A robot that ladles molten aluminium has a steel box on its column, and this part holds a sensing board in it: 100 × 70 mm, M3 screws on 90 × 60 mm, facing the lid, with its back 46 mm behind the box's open rim. The box is 360 mm wide inside before it is painted; from the board's middle, M4 screws come through each side wall 22 mm above and 10 and 42 mm below, in two rows 11 and 36 mm behind the rim, of which the outer row also holds the lid, and the box's end lies 86 mm below. It needs an earth point for an M5 screw and at least 115 mm free behind it for plugs and cables, in a warm, dusty foundry; we make 40 a year.

The board needs a flat floor and the screws need two side walls, so one folded channel does both jobs. I cut it by laser from 2 mm galvanised sheet and fold two flanges. Zinc needs no paint, so the earth screw, in a 5.5 mm hole, finds bare metal.

Outside the flanges it measures 359.4 mm, 0.6 mm less than the box's inner width: at the full 360 mm, the box's paint or a fold a few tenths out would jam it on the way in. The screws easily pull the 0.3 mm left at each side shut. The flanges are 55 mm high and end 1 mm behind the rim. That puts the floor 56 mm back, and 10 mm standoffs bring the board to 46.

An M4 thread would get fewer than three turns in 2 mm, so the twelve side holes are 5.4 mm, for clinch nuts. Four 4.2 mm holes take the standoffs. At 140 mm high the channel stays 16 mm clear of the box's end.

CAD program (OpenSCAD, mm):

```openscad
// Chassis. The origin is behind the board's middle, on the back of the floor, 56 behind the box's rim; y is up and z points to the lid.

$fn = 96;
eps = 0.01;

CLEAR_5 = 5.5;
CLINCH_3 = 4.2;  // holes for self-clinching nuts
CLINCH_4 = 5.4;
BOX_W = 364;
BOX_DEPTH = 186;
BOX_T = 2;
BOX_ROWS = [158, 190, 222];  // screws of lid and chassis, from the box's middle
CHASSIS_AT = -180;
CHASSIS_H = 140;
CHASSIS_FLOOR = 130;
CHASSIS_RIM = BOX_DEPTH - 1;
CHASSIS_PLAY = 0.3;  // each side, so that the chassis goes into the painted box
EARTH_AT = [-115, 20];
BOARD_L = 100;
BOARD_W = 70;
BOARD_INSET = 5;

BOARD_SCREWS = corners_of(BOARD_L - 2 * BOARD_INSET, BOARD_W - 2 * BOARD_INSET);
CHASSIS_ROWS = [for (y = BOX_ROWS) -y];
LID_SCREW_Z = BOX_DEPTH - 11;
CHASSIS_SCREW_Z = BOX_DEPTH - 36;

a = BOX_W / 2 - 3 * BOX_T - CHASSIS_PLAY;  // half the flat floor, up to the bends
bend = BOX_T;  // inner radius

function corners_of(width, height) =
    [for (i = [-1, 1], j = [-1, 1]) [i * width / 2, j * height / 2]];

// A hole that goes down from z = 0.
module drilled(d, depth) {
    translate([0, 0, -depth - eps])
        cylinder(d = d, h = depth + 2 * eps);
}

// A trough with round lower corners of radius r, centred on the bends.
module trough(r, top) {
    z = BOX_T + bend;
    hull() {
        for (side = [-1, 1])
            translate([side * a, z])
                circle(r);
        translate([-a - r, z])
            square([2 * (a + r), top - z]);
    }
}

// The section of the bent sheet: the floor with a flange at each end.
module sheet_section(height) {
    difference() {
        trough(bend + BOX_T, height);
        trough(bend, height + eps);
    }
}

module chassis() {
    difference() {
        rotate([90, 0, 0])
            linear_extrude(CHASSIS_H, center = true)
                sheet_section(CHASSIS_RIM - CHASSIS_FLOOR);

        for (side = [-1, 1], y = CHASSIS_ROWS, z = [LID_SCREW_Z, CHASSIS_SCREW_Z])
            translate([side * (a + 2 * BOX_T), y - CHASSIS_AT, z - CHASSIS_FLOOR])
                rotate([0, side * 90, 0])
                    drilled(CLINCH_4, BOX_T);

        // for the standoffs
        for (p = BOARD_SCREWS)
            translate([p.x, p.y, BOX_T])
                drilled(CLINCH_3, BOX_T);

        translate([EARTH_AT.x, EARTH_AT.y, BOX_T])
            drilled(CLEAR_5, BOX_T);
    }
}

chassis();
```
